A 200 g battery, 38 mm wide, is strapped to a drone's metal deck and must not slide or rub on the screws there. From the deck's centre, M2 heads 3.5 mm across and 1.3 mm high stand at (±18, -4), (0, 14) and (0, -22); M3 heads 5.7 mm across stand 0.15 mm proud at (0, ±35.5). The straps pass through slots whose inner edges lie at x = ±11.1, from y = -14.5 to 34, and these must stay open. The straps are 15 mm wide and 1.4 mm thick, with their middles at y = -2.5 and 24. Design what lies between battery and deck, for 1,000 craft a year that fly outdoors.

Grip and a little height are all that is asked, so a flat piece of silicone sheet does it. It is self-adhesive and needs no fasteners, and a steel-rule die cuts the whole outline at one stroke.

The sheet is 3 mm thick. That lifts the battery 1.7 mm over the M2 heads, less what the straps squeeze out of it. At (±18, -4) this height is needed: the front strap runs out under the battery and over these two heads, and head and strap together take 1.3 + 1.4 = 2.7 mm. A 2 mm sheet falls 0.7 mm short of that, and the battery is then pressed onto the heads through the strap. The 3 mm sheet leaves 0.3 mm over the strap there, less the squeeze. With 30 N in each strap, the pad's 1,024 mm² bear at most 4 × 30 = 120 N, or 0.12 MPa, which squeezes solid silicone of 50 Shore A by about 5%, or 0.14 mm.

A width of 21.6 mm fills the deck between the strap slots and stops 0.3 mm short of each. The pad runs from y = -16.8 to 34.3, so it lies under both straps, where the battery is pressed down.

One M2 head falls inside this area, at (0, 14), and gets a 6 mm hole. The ends are notched by about 3 mm; the rear notch lets the pad pass on both sides of the M3 head at y = 35.5. Corners are rounded so that they do not peel.

CAD program (build123d, mm):

```python
"""Battery pad."""

from math import radians, sin, sqrt, tan
from build123d import *

STACK_PITCH = 25.5
BOARD_Y = -4
STACK_R = STACK_PITCH / sqrt(2)
STACK = [(STACK_R, 0), (0, STACK_R), (-STACK_R, 0), (0, -STACK_R)]
BOARD_SCREWS = [(x, y + BOARD_Y) for x, y in STACK]
PAD_W, PAD_Y, PAD_T, PAD_NOTCH, PAD_HOLE_D = 21.6, (-17, 34.5), 3, 4.5, 6


def bent(corners):
    """A closed wire through corners (x, y, radius), each rounded by its radius."""
    points, ends, edges = [Vector(x, y) for x, y, _ in corners], [], []
    for k, (point, (_, _, r)) in enumerate(zip(points, corners)):
        if not r:
            ends.append((point, point))
            continue
        back, ahead = (points[k - 1] - point).normalized(), (points[(k + 1) % len(points)] - point).normalized()
        half = radians(back.get_angle(ahead)) / 2
        ends.append((point + back * (r / tan(half)), point + ahead * (r / tan(half))))
        edges.append(Edge.make_three_point_arc(ends[-1][0], point + (back + ahead).normalized() * (r / sin(half) - r), ends[-1][1]))
    edges += [Edge.make_line(a[1], b[0]) for a, b in zip(ends, ends[1:] + ends[:1])]
    return Wire.combine(edges)[0]


def outline(corners):
    face = Face(bent(corners))
    return face if face.normal_at().Z > 0 else -face


def mirrored(corners):
    return [(-x, y, r) for x, y, r in reversed(corners)]


def pad_corners():
    x, (front, rear) = PAD_W / 2, PAD_Y
    half = [(4.5, front, 3), (x, front + 1, 4), (x, rear - 1, 4), (4.5, rear, 3)]
    return [(0, front + PAD_NOTCH, 3), *half, (0, rear - PAD_NOTCH, 3), *mirrored(half)]


with BuildPart() as pad:
    with BuildSketch():
        add(outline(pad_corners()))
        with Locations(BOARD_SCREWS[1]):
            Circle(PAD_HOLE_D / 2, mode=Mode.SUBTRACT)
    extrude(amount=PAD_T)

result = pad.part
```
